The left flank of a treadmill needs a cover over its frame and moving belts, 60 a year. Heights are from the floor, sideways sizes from the belt's centreline, lengths from its middle. The moving slats end at 288 mm. The frame's top flange, 6.35 mm thick, spans 300 to 387 mm with its upper face at 288.5 mm, flat only from 314 mm out, where the bend from the upright web at 300 mm ends; its lower flange, at 91.5 mm, reaches out to 403 mm. Rounded end caps, 200 mm high at 291 mm out and tapering to 196 mm at their flank at 408 mm, with a 20 mm edge radius, adjoin 780 mm to front and rear. M5 screws enter the flange at ±760 mm (322 and 360 mm out), -703 and 18 mm (341 mm out). A handrail post stands at 381 mm, 350 mm out, with four M8 screws on 68 x 44 mm and a 40 mm cable hole. People step on the top.

An angle of sheet closes both the top and the flank in one piece. I use 1.52 mm DC01, which takes the large edge radius without cracking. Most of the top lies flat on the frame's flange, so a foot presses on thick steel and the sheet can stay thin. The inner 23 mm are the exception: they reach past the flange's bend. With nothing beneath, a heel on that lip alone, 1,350 N shared by 100 mm of its length, puts about 410 MPa in the sheet, and DC01 yields at 280 MPa at most. So I ask the frame's designer for an 8 x 25 mm flat bar along the web's inner face, its top at 288.5 mm, to carry the lip; it stays 4 mm clear of the slats. Its weld lies in the groove between bar and bend, below the sheet, since the rail for the belt's rollers leaves only 3 mm under the bar. The sheet then bridges just 14 mm. The same load along the middle of that gap puts about 125 MPa in it, and DC01 stands at least 140 MPa. The frame doesn't have this bar yet, and the cover is not to be fitted to a frame without it.

The inner edge stops at 291 mm. That leaves 3 mm to the moving slats, too little for a finger. The flank stands at 408 mm and reaches down to 90 mm, just past the lower flange, with 3.5 mm of air beside it.

The long edge is rolled to 20 mm outside, so it runs on into the end caps, but for a step of up to 1.7 mm where their tops taper, and is kind to shins. At 1,559.4 mm long, the cover leaves 0.3 mm at each cap.

All holes are laser-cut flat: six of 5.5 mm, four of 9 mm, and 42 mm for the cables, 2 mm over the hole below so that its edge cannot touch them. The outline's cut edges get a 0.3 mm chamfer, the holes stay as cut, and the whole is powder-coated.

CAD program (build123d, mm):

```python
"""Left cover."""

import math
from collections import defaultdict
from build123d import *

SKIN = 1.52
EDGE_BREAK = 0.3  # on cut edges that a hand meets, where the piece is too large to tumble; edge=0 gives a sheet piece as the laser leaves it
CLEAR = {3: 3.4, 4: 4.5, 5: 5.5, 6: 6.6, 8: 9, 10: 11, 12: 13, 20: 21}
LEFT, RIGHT = -1, 1  # the patient's sides, as the sign of y
DECK_Z, DRUM_Z, DRUM_X = 290, 190, 780
COVER_R, COVER_IN, COVER_OUT, COVER_EDGE = DECK_Z - DRUM_Z, 291, 408, 20
CAP_SCREWS = ((760, 322), (760, 360))
DECK_SCREW_X, DECK_SCREW_Y = (-703, 18), 341
HATCH_X, LEAD_NOTCH = 440, (458, 165)  # used only for the right-hand cover
POST_X = 381
POST_Y = 350
POST_BOLTS = (68, 44)
POST_HOLE = 40
X, Y, Z = Vector(1, 0, 0), Vector(0, 1, 0), Vector(0, 0, 1)
UP = (Align.CENTER, Align.CENTER, Align.MIN)


def grid(a, b):
    """The four corners of a screw pattern a x b."""
    return [(u * a / 2, v * b / 2) for u in (-1, 1) for v in (-1, 1)]


def outline(*corners):
    """A face through corners (x, y) or (x, y, radius)."""
    spots, arcs = [Vector(c[0], c[1]) for c in corners], []
    for k, corner in enumerate(corners):
        at, radius = spots[k], corner[2] if len(corner) > 2 else 0
        back, on = (spots[k - 1] - at).normalized(), (spots[(k + 1) % len(spots)] - at).normalized()
        if radius:
            half = math.acos(back.dot(on)) / 2
            leg = radius / math.tan(half)
            arcs.append((at + back * leg, at + (back + on).normalized() * (radius / math.sin(half) - radius), at + on * leg))
        else:
            arcs.append((at,))
    edges = []
    for arc, following in zip(arcs, arcs[1:] + arcs[:1]):
        if len(arc) == 3:
            edges.append(Edge.make_three_point_arc(*arc))
        if (following[0] - arc[-1]).length > 1e-6:
            edges.append(Edge.make_line(arc[-1], following[0]))
    face = Face(Wire(edges))
    return face if face.normal_at().Z > 0 else -face


def shifted(line, by, closed=False):
    """The corners of a line, moved to its left, each with the sense of its turn (1 left, -1 right, 0 at an end)."""
    spots, out = [Vector(c[0], c[1]) for c in line], []
    for k, at in enumerate(spots):
        before = (at - spots[k - 1]).normalized() if closed or k else None
        after = (spots[(k + 1) % len(spots)] - at).normalized() if closed or k < len(spots) - 1 else before
        before = after if before is None else before
        moved = at + Z.cross(before + after) * (by / (1 + before.dot(after)))
        turn = before.cross(after).Z
        out.append((moved.X, moved.Y, (turn > 1e-9) - (turn < -1e-9)))
    return out


def folded(line, thick, radius):
    """The section of a folded sheet: one face follows the line, the metal lies to its left; a corner may name its own inner radius."""
    radii = [corner[2] if len(corner) > 2 else radius for corner in line]
    near = [(x, y, abs(turn) * (r + thick * (turn > 0))) for r, (x, y, turn) in zip(radii, shifted(line, 0))]
    far = [(x, y, abs(turn) * (r + thick * (turn < 0))) for r, (x, y, turn) in zip(radii, shifted(line, thick))]
    return outline(*near, *far[::-1])


def oblong(wide, high, radius=0, at=(0, 0)):
    return outline(*[(at[0] + u * wide / 2, at[1] + v * high / 2, radius) for u, v in ((-1, -1), (1, -1), (1, 1), (-1, 1))])


def across(y):
    """A sketch plane (x, z) at y; extrude it with dir=Y."""
    return Plane.XZ.offset(-y)


def boss(spots, way, d, long, mode=Mode.ADD):
    """Cylinders on the part being built, from each spot along way."""
    with Locations(*[Plane(Vector(spot), z_dir=way) for spot in spots]):
        Cylinder(d / 2, long, align=UP, mode=mode)


def drill(spots, way, d, depth):
    boss(spots, way, d, depth, Mode.SUBTRACT)


def break_edges(sheet, thick, size):
    """Chamfers the outline and the windows of the sheet being built, on both its faces."""
    normals = defaultdict(list)
    for face in sheet.faces():
        for edge in face.edges():
            normals[edge].append(face.normal_at(edge @ 0.5))
    if size:
        chamfer([edge for edge, ways in normals.items() if ways[0].dot(ways[-1]) < 0.5 and not edge.is_closed and abs(edge.length - thick) > 0.01], size)


def post_screws(side):
    return [(POST_X + x, side * POST_Y + y) for x, y in grid(*POST_BOLTS)]


def cap_screws(side):
    return [(end * x, side * y) for end in (-1, 1) for x, y in CAP_SCREWS]


def deck_screws(side):
    return [(x, side * DECK_SCREW_Y) for x in (*DECK_SCREW_X, *[HATCH_X + 30] * (side == RIGHT))]


edge = EDGE_BREAK
side = LEFT
front = -DRUM_X
rear = DRUM_X
edge = edge

line = [(side * COVER_OUT, DRUM_Z - COVER_R), (side * COVER_OUT, DECK_Z), (side * COVER_IN, DECK_Z)][::side]
with BuildPart() as p:
    extrude(Plane.YZ.offset(front + 0.3) * folded(line, SKIN, COVER_EDGE - SKIN), rear - front - 0.6, dir=X)
    drill([(*at, DECK_Z) for at in post_screws(side)], -Z, CLEAR[8], SKIN)
    drill([(*at, DECK_Z) for at in cap_screws(side) + deck_screws(side)], -Z, CLEAR[5], SKIN)
    drill([(POST_X, side * POST_Y, DECK_Z)], -Z, POST_HOLE + 2, SKIN)
    if side == RIGHT:  # not on this cover: a notch for cables in the right-hand one
        extrude(across(COVER_OUT) * oblong(LEAD_NOTCH[1], 270, 20, (LEAD_NOTCH[0], DRUM_Z - COVER_R)), SKIN, dir=-Y, mode=Mode.SUBTRACT)
    break_edges(p, SKIN, edge)

result = p.part
```
